Two 24 V fans cool a vacuum pump from the front, and this housing holds them and guides their air; 1,000 a year, for rooms up to 45 °C. With the pump's axis and the top of its foot as datum, the fans sit side by side 60 mm left and right, 25 mm up, behind a front face 200 mm forward; each is 119 mm round and 25 mm thick, with two lugs on diagonal corners of a 104.8 mm square, and traps a 0.5 mm grille. A bracket offers M4 threads at both sides, 22 mm up, about 70 and 108 mm forward and 129 mm out; the housing must clear a 176 mm neck above, a 210 mm base below and keys on two inlet bolts at 100 mm radius, ±45° from the front, hold four 13 mm cable-tie mounts and an 8 mm power socket, and bear 150 N on its top front edge.

A box with bosses, ribs and curved cut-outs comes out of one mould, where sheet metal would need many pieces. ABS is tough enough and stands the room's heat.

- The wall is an even 3 mm with 2° draft over 140 mm depth, growing from 256 x 138 mm at the front to 266 x 148 mm at the open back.
- Two 115 mm openings face the fans. Four bosses, 7 mm across and cored for self-tapping screws, pass through the grilles, so the fans' screws hold both.
- Roof and floor are cut round neck and base, and two 30 mm notches in the roof let a key reach the front bolts.
- Low ribs under the roof, along the pull, locate the tie mounts.
- The side holes are drilled afterwards, because they lie across the pull. With 150 N in the middle, a front side screw presses with 245 N on 4 x 3 mm, or 20 MPa, about half of yield. A load at a corner is to be tested.
- One upper corner is cut back 30 mm.

The model, in CadQuery:

```python
"""Shroud, lying face up: the origin is in the front face, midway between the fans, with z forward and y up the pump.

Places on the pump count from its axis and its underside, 132 mm below the top of its foot; the inverse of FRONT brings them here.
"""

from math import cos, radians, sin, sqrt, tan
import cadquery as cq

BASE_D = 210
SLOT_CIRCLE = 200
NECK_D = 176
FOOT_TOP = 132
SLIP = 0.1
CLEAR = {3: 3.4, 4: 4.5, 5: 5.5, 6: 6.6}  # clearance holes, by thread
FRONT_Y, FAN_Z, FAN_X, OPENING_D = -200, 157, (-60, 60), 115
SHROUD_W, SHROUD_H, CORNER_CUT, CORNER_R, EDGE_R, WALL = 256, 138, 30, 8, 6, 3
SHROUD_DEEP, DRAFT, BOSS_D, BOSS_H, PILOT_D = 140, 2, 7, 11.5, 2.8
LUG = 52.4
BRACKET_Y = -89
EAR_HOLE_Z = 22
EAR_HOLES = (-19, 19)
NOTCH_W = 30  # in the roof, for a key on the two front inlet bolts
JACK_Y = -145
JACK_Z = 190
JACK_HOLE = 8.2
MOUNT_W = 13
LEAD_X = 38
LEAD_Y = -163
FORK_Y, TRUNK_X, TRUNK_Y = -126, 78, -120
MOUNTS = [*((x + LEAD_X, LEAD_Y, 90) for x in FAN_X), (LEAD_X, FORK_Y, 90), (TRUNK_X, TRUNK_Y, 0)]  # x, y, turn
RIB_W, RIB_H, RIB_PITCH, RIB_DRAFT = 1, 1.2, 7.3, 0.6  # each mount is stuck between two ribs, against the end of a third


def polar(r, angle):
    return r * cos(radians(angle)), r * sin(radians(angle))


def side_wall(side, y, z):
    """A place on the shroud's drafted left (-1) or right (1) wall, facing outward."""
    x = SHROUD_W / 2 + (y - FRONT_Y) * tan(radians(DRAFT))
    return cq.Location(cq.Plane((side * x, y, z), (0, 0, 1), (*polar(1, side * (90 - DRAFT) - 90), 0)))


def roof(x, y):
    """A place under the shroud's drafted roof, facing down."""
    z = FAN_Z + SHROUD_H / 2 - WALL + (y - FRONT_Y) * tan(radians(DRAFT))
    return cq.Location((x, y, z), (1, 0, 0), 180 + DRAFT)


FRONT = cq.Location(cq.Plane((0, FRONT_Y, FAN_Z), (1, 0, 0), (0, -1, 0)))
JACK = side_wall(1, JACK_Y, JACK_Z)
SHROUD_FIXINGS = [
    side_wall(side, BRACKET_Y, FOOT_TOP) * cq.Location((EAR_HOLE_Z, y, 0)) for side in (-1, 1) for y in EAR_HOLES
]
SHROUD_HOLES = [(JACK, JACK_HOLE)] + [(place, CLEAR[4]) for place in SHROUD_FIXINGS]
LUGS = [(-LUG, -LUG), (LUG, LUG)]
BOSSES = [(x + dx, dy) for x in FAN_X for dx, dy in LUGS]


def shroud_body(inset):
    """The shroud's solid form, its front on z = 0 and its open back below."""
    grow = SHROUD_DEEP * tan(radians(DRAFT)) - inset
    back = (
        cq.Sketch()
        .rect(SHROUD_W + 2 * grow, SHROUD_H + 2 * grow)
        .vertices("<X and >Y")
        .chamfer(CORNER_CUT + (2 - sqrt(2)) * grow)  # the cut edge moves out by grow, too
        .reset()
        .vertices()
        .fillet(CORNER_R + grow)
        .reset()
    )
    return (
        cq.Workplane("XY", origin=(0, 0, -SHROUD_DEEP))
        .placeSketch(back)
        .extrude(SHROUD_DEEP - inset, taper=DRAFT)
        .faces(">Z")
        .edges()
        .fillet(EDGE_R - inset)
    )


drilled = True

shroud = shroud_body(0).cut(shroud_body(WALL))
shroud = shroud.cut(cq.Workplane("XY").pushPoints([(x, 0) for x in FAN_X]).circle(OPENING_D / 2).extrude(-WALL))

# roof and floor follow the pump
pump = cq.Workplane(cq.Plane((0, 0, FRONT_Y), (1, 0, 0), (0, 1, 0)))
shroud = shroud.cut(pump.circle(NECK_D / 2 + 1).extrude(SHROUD_H))
pump = cq.Workplane(cq.Plane((0, 0, FRONT_Y), (1, 0, 0), (0, 1, 0)))
shroud = shroud.cut(pump.circle(BASE_D / 2 + 3).extrude(-SHROUD_H))

notches = (
    cq.Sketch()
    .push([polar(SLOT_CIRCLE / 2, a) for a in (225, 315)])
    .trapezoid(NOTCH_W + 1, NOTCH_W, 90 - DRAFT, angle=180)
    .reset()
    .vertices("<Y")
    .fillet(NOTCH_W / 3)
    .reset()
)
pump = cq.Workplane(cq.Plane((0, 0, FRONT_Y), (1, 0, 0), (0, 1, 0)))
shroud = shroud.cut(pump.placeSketch(notches).extrude(SHROUD_H))

for x, y in BOSSES:
    foot = cq.Vector(x, y, -WALL - BOSS_H)
    boss = cq.Solid.makeCone(BOSS_D / 2, BOSS_D / 2 + 0.15, BOSS_H, foot)
    pilot = cq.Solid.makeCone(PILOT_D / 2, PILOT_D / 2 - 0.1, BOSS_H + 0.5, foot)
    shroud = shroud.union(cq.Workplane(obj=boss)).cut(cq.Workplane(obj=pilot))
shroud = (
    shroud.edges("%CIRCLE")
    .filter(lambda e: abs(e.Center().z + WALL) < 0.01 and BOSS_D / 2 < e.radius() < BOSS_D)
    .fillet(0.3)
)

for x, y, _ in MOUNTS:
    ribs = cq.Sketch()
    for across, start in ((-RIB_PITCH, -MOUNT_W / 2), (0, MOUNT_W / 2 + SLIP), (RIB_PITCH, -MOUNT_W / 2)):
        length = y - FRONT_Y - WALL + 0.5 - start
        ribs = (
            ribs.push([(across, start + length / 2)])
            .trapezoid(RIB_W + 2 * length * tan(radians(RIB_DRAFT)), length, 90 - RIB_DRAFT, angle=180)
            .reset()
        )
    place = FRONT.inverse * roof(x, y) * cq.Location((0, 0, RIB_H))
    shroud = shroud.union(cq.Workplane(cq.Plane(place)).placeSketch(ribs).extrude(-RIB_H - 0.5))

for place, d in SHROUD_HOLES if drilled else []:
    shroud = shroud.cut(cq.Workplane(cq.Plane(FRONT.inverse * place)).circle(d / 2).extrude(-2 * WALL))

result = shroud
```
